In each spray rod of a drone two thin hoses run down inside the tube. This fitting joins the tube to the flexible root above it and lets the hoses in from the side.

From the middle of the root's lower face, down:

- Root: silicone, 19 mm across, with a slot 12 x 4 mm, 14 mm deep. A 2.9 mm tapping screw crosses it 8 mm above the face.
- Rod tube: aluminium, 16 mm outside, 14 mm inside, its top 22 mm down. It stays in for good.
- Hose splitter: a round plug 13.5 mm across, pressed 3 mm into a side port, axis 12 mm down. Its two barbs reach 8 mm further in and carry 6 mm hoses, which must turn down into the tube without kinking.
- The hoses hold the 3.5 bar; this fitting stays dry.
- It carries under 0.2 kg, and knocks from crops.
- Pesticide, sun. 8,000 a year.

Three things meet here at two angles, which is a natural job for one moulding. PA6-GF30 stands the knocks and holds the tapping screw.

The body is a 20.6 mm cylinder, 38 mm long. From below, a 16.1 mm seat takes the tube over 16 mm, enough length for adhesive. Above it the bore narrows to about 14 mm, so the tube meets a step, and its end stands only 0.2 mm proud in the hoses' way.

The side port has a 13.5 mm bore and reaches 28 mm from the rod's axis. That length is for the hoses: with the splitter in, its barbs end 17 mm from the axis, and the hoses have that distance to turn down.

On top a tongue, 12 x 4 mm, fills the root's slot and has a 2.4 mm pilot hole for the screw. Round tube and plug the walls are 2.3 mm. The mould needs one slide for the seat and one for the port.

The model, in build123d:

```python
"""Rod head. z points up; the middle of the root's lower face is at z = -48, and the side port opens toward -x."""

import math
from build123d import *

DRAFT = 1
DEEP_DRAFT = 0.6
PIN_DRAFT = 0.5
PILOT = {3: 2.4, 4: 3.2}  # for ST2.9 and ST3.9 tapping screws
GRIP_PLAY, LEAD_IN = 0.1, 0.6
TONGUE = (12, 4, 14)
SOFT_Z = (-12, -48)
ROD_D, ROD_WALL, ROD_Z, ROD_SOCKET, PORT_Z, PORT_OUT, PORT_D = 16, 1, (-70, -199), 16, -60, 28, 13.5
FITTING_WALL = 2.3
CUT = Mode.SUBTRACT
ALONG_X = Plane(origin=(0, 0, 0), x_dir=(0, 1, 0), z_dir=(1, 0, 0))  # sketches in y, z
ALONG_Y = Plane(origin=(0, 0, 0), x_dir=(0, 0, 1), z_dir=(0, 1, 0))  # sketches in z, x


def tan(degrees):
    return math.tan(math.radians(degrees))


def box(x0, x1, y0, y1):
    return [(x0, y0), (x1, y0), (x1, y1), (x0, y1)]


def leftward(outline):
    """The outline, running counterclockwise."""
    area = sum(a[0] * b[1] - a[1] * b[0] for a, b in zip(outline, outline[1:] + outline[:1]))
    return outline if area > 0 else outline[::-1]


def prism(outline, z0, z1, draft=0, r=0, on=Plane.XY):
    """An outline drawn at z0 and extruded to z1; the draft narrows it on the way."""
    with BuildPart() as part:
        with BuildSketch() as sketch:
            Polygon(*leftward(outline), align=None)
            if r:
                fillet(sketch.vertices(), r)
        extrude(amount=abs(z1 - z0), taper=draft)
        if z1 < z0:
            mirror(about=Plane.XY, mode=Mode.REPLACE)
    return part.solid().moved(on.offset(z0).location)


def ridged(outline, half, r=0, on=Plane.XY):
    """An outline extruded both ways from the parting line, with draft."""
    return prism(outline, 0, half, DEEP_DRAFT, r, on).fuse(prism(outline, 0, -half, DEEP_DRAFT, r, on))


def post(d, z0, z1, draft=0, at=(0, 0), on=Plane.XY):
    """A round post of diameter d at z0; the draft narrows it toward z1."""
    base, high = Plane(origin=on.from_local_coords((*at, z0)), x_dir=on.x_dir, z_dir=on.z_dir * math.copysign(1, z1 - z0)), abs(z1 - z0)
    return Solid.make_cone(d / 2, d / 2 - high * tan(draft), high, base) if draft else Solid.make_cylinder(d / 2, high, base)


def turned(profile, on=Plane.XY):
    """A section of (radius, height) points, revolved."""
    with BuildPart() as part:
        with BuildSketch(Plane.XZ):
            Polygon(*profile, align=None)
        revolve(axis=Axis.Z)
    return part.solid().moved(on.location)


def lead_bore(d, z0, z1, ends=2, at=(0, 0), on=Plane.XY):
    """A parallel bore with a lead-in at z0, or at both its ends."""
    r, ramp = d / 2, math.copysign(LEAD_IN, z1 - z0)
    far = [(r, z1 - ramp), (r + LEAD_IN, z1)] if ends == 2 else [(r, z1)]
    return turned([(0, z0), (r + LEAD_IN, z0), (r, z0 + ramp), *far, (0, z1)], Plane(on.location * Pos(*at)))


ROOT_SCREW_Z = (SOFT_Z[0] - TONGUE[2] / 2 - 1, SOFT_Z[1] + TONGUE[2] / 2 + 1)


def tongue(z0, z1):
    """A flat blade that sticks in the silicone root."""
    return ridged(box(min(z0, z1), max(z0, z1), -TONGUE[0] / 2, TONGUE[0] / 2), TONGUE[1] / 2, on=ALONG_Y)


HEAD_END = ROD_Z[0] - ROD_SOCKET


def head_bores():
    """The hoses' way through the rod head: the port, and the seat of the rod."""
    seat = lead_bore(ROD_D + GRIP_PLAY, HEAD_END, ROD_Z[0], 1).fuse(post(ROD_D - 2 * ROD_WALL + 0.4, ROD_Z[0], SOFT_Z[1] - FITTING_WALL, DRAFT))
    return post(PORT_D, -PORT_OUT, 0, PIN_DRAFT, (0, PORT_Z), ALONG_X), seat


with BuildPart() as head:
    add(post(ROD_D + 2 * FITTING_WALL, SOFT_Z[1], HEAD_END))
    add(post(PORT_D + 2 * FITTING_WALL, -PORT_OUT, 0, at=(0, PORT_Z), on=ALONG_X))
    add(tongue(SOFT_Z[1] - 1, SOFT_Z[1] + TONGUE[2]))
    add(head_bores(), mode=CUT)
    add(post(PILOT[3], -5, 5, at=(ROOT_SCREW_Z[1], 0), on=ALONG_Y), mode=CUT)

result = head.part
```
